Four of these stand in every machine, two on each table, 115 mm apart; that makes 800 a year. A pair lifts a fixture plate above its table and passes on the table's position to it.

Measure from the middle of the foot, x along the riser and z up from the table. The plate's underside is at z = 48. The table has M4 screws coming up at x = ±20 and a 5 mm dowel hole at x = 30. The plate has M5 screws coming down at x = -33 and 8 into the front riser, but only at x = -33 into the rear one, and a dowel hole at x = 30 over each. A cable chain's bar is screwed to one face of the front riser with M3 at x = -35 and -27, z = 24.55; on the other table that face is reversed.

In a runaway the table stops at 135 m/s² across the riser's face, with 10 kg on the fixture.

The stop decides the thickness. Ten kilograms at 135 m/s² is 1,350 N, or 675 N a riser. Held at foot and top, each bends with 675 x 24 = 16,200 N mm. A section 80 x 10 mm has 1,333 mm³, so the stress is 12 MPa. At the foot, the moment over half the thickness pulls 1.6 kN on each M4 screw, which its preload covers. At the top, the rear riser has a single M5 screw, and the same moment pulls 16,200 / 5 = 3.2 kN on it; its preload of some 6 kN covers that too.

A plain plate of 6061-T6, 80 x 10 x 48 mm, is therefore enough, milled all round so that both edges are parallel. Threads go into the edges: M4 12 mm deep below, M5 13 mm deep above.

One dowel in each edge, both at x = 30, carries the position straight up. The M3 holes for the chain's bar are tapped right through, so one piece serves all four places.

The model, in OpenSCAD:

```openscad
// Riser. Screwed to the table from below; a dowel in each edge carries the table's place up to the fixture.

$fn = 96;
eps = 0.01;

PITCH = [[3, 0.5], [4, 0.7], [5, 0.8], [6, 1.0]];
CORE = [[3, 2.5], [4, 3.3], [5, 4.2], [6, 5.0]];
DOWEL_L = 16;
DOWEL_PRESS = 4.98;
DECK_Z = 128;
TABLE_Z = 160;
FIXTURE_Z = 218;
FIXTURE_T = 10;
RISER_X = 180;
RISER_L = 80;
RISER_T = 10;
RISER_SCREW = 20;
// the plate's screws, both over the front riser and only the first over the rear one, and its dowel over each
FIXTURE_SCREW_X = [147, 188];
FIXTURE_DOWEL_X = 210;
BAR_SCREW_X = [145, 153];
BAR_T = 10;
Y_CHAIN_PITCH = 20;
Y_CHAIN_TURNS = [for (i = [1:24]) i > 18 && i < 24 ? 36 : 0];

// The height of the chain's last pin over its first.
function chain_rise(pitch, turns, i = 0, heading = 0) =
    i == len(turns) ? 0 :
    let (h = heading + turns[i])
    pitch * sin(h) + chain_rise(pitch, turns, i + 1, h);

BAR_Z = DECK_Z + chain_rise(Y_CHAIN_PITCH, Y_CHAIN_TURNS);
RISER_H = FIXTURE_Z - FIXTURE_T - TABLE_Z;

// A hole down from the origin.
module drill(d, depth) {
    translate([0, 0, -depth])
        cylinder(d = d, h = depth + eps);
}

// A blind thread, with its core hole three pitches deeper.
module tap(size, depth) {
    drill(size, depth);
    drill(lookup(size, CORE), depth + 3 * lookup(size, PITCH));
}

// A blind hole that grips so much of a dowel.
module dowel_seat(depth = DOWEL_L / 2) {
    drill(DOWEL_PRESS, depth + 1);
}

difference() {
    translate([-RISER_L / 2, -RISER_T / 2, 0])
        cube([RISER_L, RISER_T, RISER_H]);

    for (x = [-RISER_SCREW, RISER_SCREW])
        translate([x, 0, 0])
            rotate([180, 0, 0])
                tap(4, 12);

    for (x = FIXTURE_SCREW_X)
        translate([x - RISER_X, 0, RISER_H])
            tap(5, 13);

    translate([FIXTURE_DOWEL_X - RISER_X, 0, 0]) {
        rotate([180, 0, 0])
            dowel_seat();
        translate([0, 0, RISER_H])
            dowel_seat();
    }

    for (x = BAR_SCREW_X)
        translate([x - RISER_X, -RISER_T / 2, BAR_Z - BAR_T / 2 - TABLE_Z])
            rotate([90, 0, 0])
                drill(3, RISER_T + eps);
}
```
